Design the left wall of a robot's torso. Its inner face is at x = 92; y runs backward and z upward from the hip axis.

It ties a floor (z = 52 to 62) to a deck (z = 275 to 285). The floor's edge has M4 threads at z = 57, y = -36, 12, 60 and 112. The deck's are at z = 280, y = -32, -13, 6, 25, 44, 84 and 125. The front is at y = -50 and a rear panel closes on y = 140.

The chest cover has a wing that lies in this wall's plane. It reaches back to y = -3, where its corners at z = 105 and 220 are rounded to 54 and 60 mm, and runs out to the front at z = 89 and 248. A foam pad is glued outside over y = -47 to 90, z = 53 to 88, and screw heads must not lift it. A tether hook needs a 9 mm eye at (132, 45), and a cable clip an M3 thread at (62, 255), with a spare one at (112, 74).

Lifting the robot puts 200 N through this wall. Indoors, 20 a year.

200 N is almost nothing for a wall this size: even a 2 mm web, 142 mm wide at the waist, would see 0.7 MPa. The screw heads set the thickness. An M4 head sunk 4.2 mm needs metal under it, so the plate is 7 mm thick and keeps 2.8 mm there. Plain 2 mm sheet would leave the heads standing out under the pad.

The rest is lightened. Eight pockets from outside go down to a 2 mm web and leave diagonal ribs between floor and deck. Under the foam the outer face must stay flat, so that pocket is cut from the inside and leaves 2 mm of skin.

The front edge is cut back to y = -2, following the cover's wing with 1 mm to spare. At the rear a tab runs down to z = 37 for the tether's eye. It is milled from 6061 plate, and the outer edge has a 0.5 mm chamfer.

CAD program (CadQuery, mm):

```python
"""Left side plate."""

import math
import cadquery as cq

CLEAR = {2.5: 2.9, 3: 3.4, 4: 4.5, 5: 5.5, 6: 6.6}
SINK = {2.5: 5.2, 3: 6.2, 4: 7.8, 5: 9.5}  # counterbores
CORNER = 4.25  # inside corners, for an 8 mm cutter
INNER_X, SIDE_T, SIDE_WEB = 92, 7, 2
FRONT_Y = -50
BACK_Y = 140
FLOOR_Z = 52
FLOOR_TOP = 62
DECK_Z = 275
DECK_TOP = 285
SIDE_BOLTS_TOP, SIDE_BOLTS_LOW = (-32, -13, 6, 25, 44, 84, 125), (-36, 12, 60, 112)
WAIST = [(FRONT_Y, 250, 6), (-2, 222, 62), (-2, 104, 55), (FRONT_Y, 88, 3)]  # the side plate's cut-out for the chest cover
SIDE_POCKETS = [
    [(-30, 249), (50, 249), (50, 270), (-30, 270)],
    [(74, 252), (134, 252), (134, 270), (74, 270)],
    [(-14, 244), (35, 244), (13, 186)],
    [(45, 253), (15, 175), (78, 175)],
    [(57, 244), (85, 175), (134, 175), (134, 244)],
    [(16, 168), (110, 84), (83, 168)],
    [(90, 168), (119, 88), (134, 88), (134, 168)],
    [(9, 164), (-2, 91), (92, 91)],
]
SIDE_CLIP = (62, 255)


def rounded(x, corners, radius=0):
    """A polygon across x whose corners (y, z) or (y, z, radius) are rounded."""
    corners = [(*c, radius)[:3] for c in corners]
    arcs = []
    for k, (u, v, r) in enumerate(corners):
        here = cq.Vector(u, v)
        back, on = ((cq.Vector(*corners[j % len(corners)][:2]) - here).normalized() for j in (k - 1, k + 1))
        reach = r / math.tan(back.getAngle(on) / 2)
        arcs.append([(p.x, p.y) for p in (here + back * reach, here + on * reach)])
    outline = cq.Workplane("YZ", origin=(x, 0, 0)).moveTo(*arcs[-1][1])
    for start, end in arcs:
        outline = outline.lineTo(*start).tangentArcPoint(end, relative=False)
    return outline.close()


def side_bolts():
    return [(y, (DECK_Z + DECK_TOP) / 2) for y in SIDE_BOLTS_TOP] + [(y, (FLOOR_Z + FLOOR_TOP) / 2) for y in SIDE_BOLTS_LOW]


outer = INNER_X + SIDE_T
outline = [(FRONT_Y, DECK_TOP, 1), *WAIST, (FRONT_Y, FLOOR_Z, 5), (120, FLOOR_Z, 5), (124, 37, 4), (BACK_Y, 37, 7), (BACK_Y, DECK_TOP, 1)]
plate = rounded(INNER_X, outline).extrude(SIDE_T).faces(">X").edges().chamfer(0.5)

for corners in SIDE_POCKETS:
    plate = plate.cut(rounded(INNER_X + SIDE_WEB, corners, 3.25).extrude(SIDE_T - SIDE_WEB))
plate = plate.cut(rounded(INNER_X, [(-28, 66), (128, 66), (128, 82), (-28, 82)], CORNER).extrude(SIDE_T - SIDE_WEB))

outside = cq.Workplane("YZ", origin=(outer, 0, 0))
plate = plate.copyWorkplane(outside).pushPoints(side_bolts()).cboreHole(CLEAR[4], SINK[4], 4.2)
plate = plate.copyWorkplane(outside).pushPoints([(132, 45)]).hole(9)  # eye for a tether
plate = plate.copyWorkplane(outside).pushPoints([SIDE_CLIP, (112, 74)]).hole(3)

result = plate
```
